Small gear for the shaft of a brushed toy motor; 200,000 a year. It drives the first reduction, 4.11 to 1, at about 8,300 rpm and in both directions. The motor stalls at 1.9 mN m. The mesh is greased once, for life.

All distances run from the motor's front face along its shaft.

- Shaft: plain steel, 2 mm in diameter, ending at 9. A bearing boss of 6.1 mm diameter stands up to 1.6.
- Mating wheel: 37 teeth, module 0.5, 20° pressure angle, profile shift -0.3, centre distance 11.5 mm. Its teeth lie between 2.3 and 4.4 and can float 0.4 either way.
- Gearbox end wall: from 8.8 to 10.2, with a 4.3 mm hole on the shaft's axis.

The operator pushes the gear on by hand press and has no gauge, so its position must set itself. It must not slip or split.

The ratio and the 37-tooth wheel give 9 teeth. So few teeth would be badly undercut, so I shift the profile by +0.3. With the wheel's -0.3, the 11.5 mm centres stay standard. Tooth load at stall is only 1.9 / 2.25 = 0.84 N, which moulded acetal carries easily, and it runs well against the greased wheel.

The root is 3.55 mm across, which leaves 0.745 mm round the bore. A full press fit could split that. Instead, five small ribs in the bore yield to the shaft and take up the mould's scatter. They need room for it: a bore of 1.98 mm, 0.02 mm under the shaft, would stretch the whole wall by 1% and leave them none. So the bore is 2.06 mm, which clears the shaft by 0.03 mm all round, and only the ribs touch it. Their crests lie at 1.9 mm, so each is crushed by 0.05 mm.

The bore is blind and 7 mm deep. The shaft bottoms in it and leaves the gear 2 mm from the motor's face, 0.4 mm clear of the boss. The teeth are 4.4 mm long and cover the wheel's float to within 0.1 mm. Beyond them a 3.5 mm nose runs into the end wall's hole, 0.4 mm clear all round.

The model, in CadQuery:

```python
"""Pinion. z runs away from the motor, from the gear's end at z = 0, which lies 2 mm from the motor's front face. MOTOR_Y and PINION_Y count from the toy's middle."""

import math
import cadquery as cq

DRAFT = 0.6  # degrees, on hidden walls, ribs and posts
AXLE_D = 2
MODULE, SHIFT, BACKLASH = 0.5, 0.3, 0.05
PINION_TEETH = 9
RIB_GRIP = 0.1  # how tight the crush ribs are on a plain shaft
RIB_ROOM = 0.06  # how much wider than the shaft the bore is, so that the ribs can yield
MOTOR_Y = 7
MOTOR_SHAFT_L = 9
PINION_Y = 9
PINION_CAP = 0.8
PINION_W, PINION_NOSE_D, PINION_L = 4.4, 3.5, MOTOR_Y + MOTOR_SHAFT_L + PINION_CAP - PINION_Y  # the shaft bottoms in its nose


def gear(teeth, shift, z):
    """Involute teeth of 20 degrees, with one tooth on +x."""
    r, pressure = MODULE * teeth / 2, math.radians(20)
    base, root, tip = r * math.cos(pressure), r - MODULE * (1.25 - shift), r + MODULE * (1 + shift)
    involute = lambda a: math.tan(a) - a
    half = lambda q: (MODULE * (math.pi / 2 + 2 * shift * math.tan(pressure)) - BACKLASH) / (2 * r) + involute(pressure) - involute(math.acos(min(base / q, 1)))
    at = lambda q, a: (q * math.cos(a), q * math.sin(a))
    radii = [root + (tip - root) * k / 5 for k in range(6)]
    outline = cq.Workplane("XY", origin=(0, 0, z[0])).moveTo(*at(root, -half(root)))
    for turn in (2 * math.pi * k / teeth for k in range(teeth)):
        rising, falling = [at(q, turn - half(q)) for q in radii], [at(q, turn + half(q)) for q in radii[::-1]]
        gap = (at(root, turn + math.pi / teeth), at(root, turn + 2 * math.pi / teeth - half(root)))
        outline = (
            outline.spline(rising[1:], includeCurrent=True)
            .lineTo(*falling[0])
            .spline(falling[1:], includeCurrent=True)
            .threePointArc(*gap)
        )
    return outline.close().extrude(z[1] - z[0])


def blind_bore(d, z):
    """A bore from z[0], with a lead-in, to its floor at z[1]."""
    return (
        cq.Workplane("XZ")
        .polyline([(0, z[0]), (d / 2 + 0.25, z[0]), (d / 2, z[0] + 0.25), (d / 2, z[1]), (0, z[1])])
        .close()
        .revolve(360, (0, 0, 0), (0, 1, 0))
    )


def crush_ribs(size, count, z):
    """Ribs along a bore or socket: where it is wider than the shaft, they yield to the shaft and take up the mould's scatter, so that the hub round them isn't strained."""
    return (
        cq.Workplane("XY", origin=(0, 0, z[0]))
        .polarArray((size - RIB_GRIP) / 2 + 0.3, 0, 360, count)
        .circle(0.6 / 2)
        .extrude(z[1] - z[0])
    )


nose = (
    cq.Workplane("XY", origin=(0, 0, PINION_W))
    .circle(PINION_NOSE_D / 2)
    .extrude(PINION_L - PINION_W, taper=DRAFT)
)

result = (
    gear(PINION_TEETH, SHIFT, (0, PINION_W))
    .union(nose)
    .cut(blind_bore(AXLE_D + RIB_ROOM, (0, PINION_L - PINION_CAP)))
    .union(crush_ribs(AXLE_D, 5, (0.3, PINION_L - PINION_CAP)))
)
```
